This part closes the back of a hand-held instrument and lets its sounder be heard, also when the instrument lies on a bench.

Datum: the housing's rim plane, depth counted inward, x and y from the middle. The opening is 83.8 x 57.8 mm with 8.9 mm corners and narrows by 1 degree a side. Stops stand 4.65 deep. Four beads, 8 long and 0.3 proud, lie on the long walls at x ±12; their 45 degree catches start 1.8 deep. A key rib at the middle of the -y wall, 1 wide and 1.2 proud, comes out to 2.65 deep. At each end two ribs come out equally far, with outer faces at x ±40.0; they must bear on this part when a cable pulls the end wall. The sounder is at (-23, -19.5).

A thumb may push with 100 N from outside. It must go on without tools. We need 300,000 a year.

A shallow ABS tray does all of this in one moulding. The plate is 2 mm thick, and a 1.6 mm lip rises to 4.5 mm, 0.15 mm short of the stops, so a thumb's push soon reaches the housing. The end ribs stand just inside the lip and pull on it when a wall bends.

Four lugs stand 0.2 mm proud of the lip and press 0.05 mm into the long walls, so each catches by the whole bead. Below them, notches open to the outer face make room for the beads and for a blade to pry with. A 0.6 mm chamfer leads the lip in. A notch for the key means that the cover fits one way only, with its slots over the sounder.

Five slots of 12 x 2 mm let the sound out, and four feet 1.5 mm high keep them off the bench. The mould parts at the outer face, with 1 degree of draft on the lip.

The model, in FreeCAD:

```python
"""Rear cover."""

import math

import FreeCAD as App
import Part
from FreeCAD import Vector

WIDTH = 88
DEPTH = 62
CORNER_R = 11
RIM_Z = 1.5  # the cover's feet keep its sound slots off the bench
DRAFT = 1
RIM_INSET = 2.1
INNER_R = 0.6
WALL_Y = DEPTH / 2 - RIM_INSET
RIB_T = 1.4
KEY_L = 2
BEAD_X = 12
BEAD_L = 8
BEAD = 0.3
CATCH_H = 1.8
COVER_T, COVER_GAP, LIP_T, LIP_H, LEAD_IN = 2, 0.15, 1.6, 4.5, 0.6
LUG_GRIP, LUG_H = 0.05, 1  # the lugs spring the long walls, so that each catches by the whole bead
FEET_D, FEET_SPAN = 3, (70, 42)
SOUNDER_AT, SOUND_SLOTS, SOUND_PITCH, SOUND_W, SOUND_L = (-23, -19.5), 5, 3.5, 2, 12

X_AXIS, Y_AXIS, Z_AXIS = Vector(1, 0, 0), Vector(0, 1, 0), Vector(0, 0, 1)


def prism(points, along):
    return Part.Face(Part.makePolygon(points + points[:1])).extrude(along)


def drafted_case(inset, height):
    """The case's outline, inset at z = 0 and narrowing upward by the draft."""
    x, y = WIDTH / 2 - CORNER_R, DEPTH / 2 - CORNER_R
    r = CORNER_R - inset
    top_r = r - height * math.tan(math.radians(DRAFT))
    section = [(-1, r, 0), (1, r, 0), (1, top_r, height), (-1, top_r, height)]
    lengthwise = prism([Vector(s * (x + d), -y, z) for s, d, z in section], Vector(0, 2 * y, 0))
    crosswise = prism([Vector(-x, s * (y + d), z) for s, d, z in section], Vector(2 * x, 0, 0))
    corner = Part.makeCone(r, top_r, height, Vector(0, 0, 0), Z_AXIS, 90)
    corners = [
        corner.rotated(Vector(0, 0, 0), Z_AXIS, angle).translated(Vector(cx, cy, 0))
        for angle, cx, cy in ((0, x, y), (90, -x, y), (180, -x, -y), (270, x, -y))
    ]
    return lengthwise.multiFuse([crosswise] + corners).removeSplitter()


def within(shape, x, y, z):
    """Selects the edges at height z that lie inside x and y."""
    return [
        edge
        for edge in shape.Edges
        if all(abs(v.X) < x and abs(v.Y) < y and abs(v.Z - z) < 0.01 for v in edge.Vertexes)
    ]


def snap_bars(z, *corners):
    """One bar at each snap; its section counts from the wall outward, and from the catch up."""
    points = [Vector(BEAD_X - BEAD_L / 2, WALL_Y + out, z + up) for out, up in corners]
    bar = prism(points, Vector(BEAD_L, 0, 0))
    bars = [bar, bar.mirror(Vector(0, 0, 0), X_AXIS)]
    return bars + [one.mirror(Vector(0, 0, 0), Y_AXIS) for one in bars]


def cover_notches():  # for the beads, and for a blade to pry in
    length, width = BEAD_L + 1, 4 * BEAD
    return [
        Part.makeBox(length, width, CATCH_H, Vector(x - length / 2, y - width / 2, 0))
        for x in (-BEAD_X, BEAD_X)
        for y in (-WALL_Y, WALL_Y)
    ]


def sound_slot(x, y):
    r = SOUND_W / 2
    s = SOUND_L / 2 - r
    a, b = Vector(x + r, y - s, 0), Vector(x + r, y + s, 0)
    c, d = Vector(x - r, y + s, 0), Vector(x - r, y - s, 0)
    outline = Part.Wire([
        Part.LineSegment(a, b).toShape(),
        Part.Arc(b, Vector(x, y + s + r, 0), c).toShape(),
        Part.LineSegment(c, d).toShape(),
        Part.Arc(d, Vector(x, y - s - r, 0), a).toShape(),
    ])
    return Part.Face(outline).extrude(Vector(0, 0, COVER_T))


inset, lug = RIM_INSET + COVER_GAP, LUG_GRIP - CATCH_H * math.tan(math.radians(DRAFT))
pocket = drafted_case(inset + LIP_T, LIP_H - COVER_T)
pocket = pocket.rotated(Vector(0, 0, 0), X_AXIS, 180).translated(Vector(0, 0, LIP_H))
cover = drafted_case(inset, LIP_H)
cover = cover.makeChamfer(LEAD_IN, within(cover, WIDTH / 2, DEPTH / 2, LIP_H))
cover = cover.cut(pocket)
cover = cover.makeFillet(INNER_R, within(cover, WIDTH / 2, DEPTH / 2, COVER_T))
inner = inset + LIP_T - LEAD_IN / 2
cover = cover.makeChamfer(LEAD_IN / 2, within(cover, WIDTH / 2 - inner, DEPTH / 2 - inner, LIP_H))
for notch in cover_notches():
    cover = cover.cut(notch)

# for the shell's key
key = Part.makeBox(2 * RIB_T, 4 * LIP_T, KEY_L, Vector(-RIB_T, -WALL_Y - 2 * LIP_T, LIP_H - KEY_L))
cover = cover.cut(key)

cover = cover.multiFuse(
    snap_bars(
        CATCH_H,
        (-2 * LEAD_IN, 0),
        (lug, 0),
        (lug - LUG_H * math.tan(math.radians(DRAFT)), LUG_H),
        (-2 * LEAD_IN, LIP_H - CATCH_H),
    )
)

feet = [
    Part.makeCone(FEET_D / 2 - 0.2, FEET_D / 2, RIM_Z, Vector(x, y, -RIM_Z))
    for x in (-FEET_SPAN[0] / 2, FEET_SPAN[0] / 2)
    for y in (-FEET_SPAN[1] / 2, FEET_SPAN[1] / 2)
]
cover = cover.multiFuse(feet)

for i in range(SOUND_SLOTS):
    x = SOUNDER_AT[0] + (i - (SOUND_SLOTS - 1) / 2) * SOUND_PITCH
    cover = cover.cut(sound_slot(x, SOUNDER_AT[1]))

result = cover.removeSplitter()
Part.show(result)
```
